The base of a toy police car's roof lamps. It carries two coloured lenses, with a dummy siren between them. Positions are from the car's middle (x), the door seam (y, forward negative) and the floor (z).

- Roof: curved; its crown rises from z 62.3 at y -20 to 64.5 at the seam, and it falls by about 4 toward x ±26.
- Fixing points: flat pads on the roof at x ±13, y -15.6, top z 63.3, with 2.4 holes. 2.2 screws go down through them into posts. No screw may be visible or within a child's reach afterwards.
- Lenses: each covers x 7.8 to 24.5 and y -19.5 to -3.3, standing on z 66.2, top at 72.5. Its open underside is 14.1 x 13.7 and straight for 1.1.
- Lamps: upright 3 mm LEDs at x ±12, y -8.5, with the top of their flange at z 65.
- Quantity: 200,000 a year.

Hiding the screws settles the layout: they go in under the lenses, which are cemented on last. Each lens stands on the deck and fits round a raised seat, 1 mm high and 0.07 mm smaller all round than its underside. The screw heads bear on that seat, and bosses of 4.6 mm carry the clamping force straight down to the roof pads.

The deck is 1.2 mm thick, from z 65 to 66.2, so each LED's flange stops against its underside. The lamp itself passes a 3.14 mm hole.

The base is 50.2 x 17 mm. Its underside follows the roof with 0.1 mm to spare, so no gap shows along its edge. The siren is 15 mm wide and as high as the lenses, with bevelled sides and three shallow slots. Base and siren are hollow, to keep the walls thin and free of sink marks. The seats are the exception: with the deck under them they are 2.2 mm thick. They cool last and may sink a little, but the lenses cover them. In ABS it moulds between cavity and core, without slides.

CAD program (CadQuery, mm):

```python
"""Light bar. The lamps' base, with the siren between the two lenses."""

import math
import cadquery as cq

DRAFT = 1
SEAT = 0.07  # a side, where trim or a lamp is cemented in
CLEAR_D = 2.4
LED_D = 3
CANOPY = [  # y, half width at its foot, half width and height of the roof rail, crown
    (-50, 31, 29.6, 42, 45), (-40, 34, 30.2, 47, 51.5), (-30, 35.2, 28.8, 53, 57.5), (-20, 35.7, 27.2, 58, 62.3),
    (-10, 36, 26.4, 60, 64.2), (0, 36, 26.3, 60.3, 64.5), (12, 36, 26.1, 60, 64.3), (23, 35.5, 25.6, 58.6, 63.4),
    (34, 34.3, 24.9, 55.7, 60.3), (46, 32.3, 24.2, 51.9, 56), (58, 29.8, 23.4, 48, 51.6), (71, 26.5, 22.5, 43.5, 46.8)]
CANOPY_FOOT_Z = 40
BAR_HALF, SIREN_HALF, BAR_Y = 25, 7.5, (-19.8, -3)
BAR_DECK, BAR_TOP = 66.2, 72.5
ROOF_SCREW, ROOF_PAD = (13, -15.6), (60.2, 63.3)
ROOF_LED = (12, -8.5)


def rounded(width, length, radius):
    return cq.Sketch().rect(width, length).vertices().fillet(radius)


def flip(points):
    return [(-p[0], *p[1:]) for p in points]


def pair(*points):
    return [*points, *flip(points)]


def canopy_section(y, foot, rail_x, rail_z, crown, wall, slope):
    drop = wall * math.hypot(1, slope)
    rail = (rail_x - 0.75 * wall, rail_z - 0.75 * drop)
    foot = (foot - 1.12 * wall, CANOPY_FOOT_Z - 1.4 * wall)
    roof = [rail, (rail[0] * 0.82, rail[1] * 0.5 + (crown - drop) * 0.5), (rail[0] * 0.45, rail[1] * 0.11 + (crown - drop) * 0.89)]
    return (
        cq.Workplane("XZ", origin=(0, y, 0))
        .moveTo(-rail[0], rail[1])
        .lineTo(-foot[0], foot[1])
        .lineTo(*foot)
        .lineTo(*rail)
        .spline([*roof[1:], (0, crown - drop), *flip(roof)[::-1]], includeCurrent=True)
        .close()
        .val()
    )


def canopy(wall=0):
    slopes = [(b[4] - a[4]) / (b[0] - a[0]) for a, b in zip([CANOPY[0], *CANOPY], [*CANOPY[1:], CANOPY[-1]])]
    sections = [canopy_section(*row, wall, slope) for row, slope in zip(CANOPY, slopes)]
    return cq.Workplane(obj=cq.Solid.makeLoft(sections))


front, back = BAR_Y
middle, length = (front + back) / 2, back - front


def level(z):
    """A workplane at a height, centred on the bar."""
    return cq.Workplane("XY", origin=(0, middle, z))


# the base, hollow and cut to sit on the roof
bar = level(57).placeSketch(rounded(2 * BAR_HALF + 0.2, length + 0.2, 2.8)).extrude(BAR_DECK - 57, taper=DRAFT)
bar = bar.cut(
    level(57).placeSketch(rounded(2 * BAR_HALF - 2.4, length - 2.4, 1.5)).extrude(BAR_DECK - 1.2 - 57, taper=DRAFT)
)
bar = bar.cut(canopy(-0.1))

# the siren, with its slots
bar = bar.union(
    level(BAR_DECK)
    .rect(2 * SIREN_HALF, length - 0.6)
    .workplane(offset=BAR_TOP - BAR_DECK)
    .rect(2 * SIREN_HALF - 1.8, length - 0.6 - 1.8)
    .loft(ruled=True)
)
bar = bar.cut(
    level(BAR_DECK - 1.3).rect(2 * SIREN_HALF - 2.8, length - 3.4).extrude(BAR_TOP - 1.6 - (BAR_DECK - 1.3), taper=7)
)
bar = bar.cut(
    level(BAR_TOP).pushPoints([(x, 0) for x in (-3.6, 0, 3.6)]).rect(1.8, length - 7).extrude(-0.4, taper=DRAFT)
)

# the lens seats
seat_x = (SIREN_HALF + 1.6 + BAR_HALF - 1.8) / 2
seat_width = BAR_HALF - 1.8 - (SIREN_HALF + 1.6) - 2 * SEAT
bar = bar.union(
    level(BAR_DECK)
    .pushPoints(pair((seat_x, 0)))
    .box(seat_width, length - 3.1 - 2 * SEAT, 1, centered=(True, True, False))
    .edges("|Z")
    .fillet(1.2 - SEAT)
)

# screw pads, and the holes for screws and LEDs
bar = bar.union(
    cq.Workplane("XY", origin=(0, 0, BAR_DECK - 1))
    .pushPoints(pair(ROOF_SCREW))
    .circle(4.6 / 2)
    .extrude(ROOF_PAD[1] - (BAR_DECK - 1), taper=DRAFT)
)
bar = bar.cut(cq.Workplane("XY", origin=(0, 0, 60)).pushPoints(pair(ROOF_SCREW)).circle(CLEAR_D / 2).extrude(10))
bar = bar.cut(cq.Workplane("XY", origin=(0, 0, 60)).pushPoints(pair(ROOF_LED)).circle(LED_D / 2 + SEAT).extrude(10))

result = bar
```
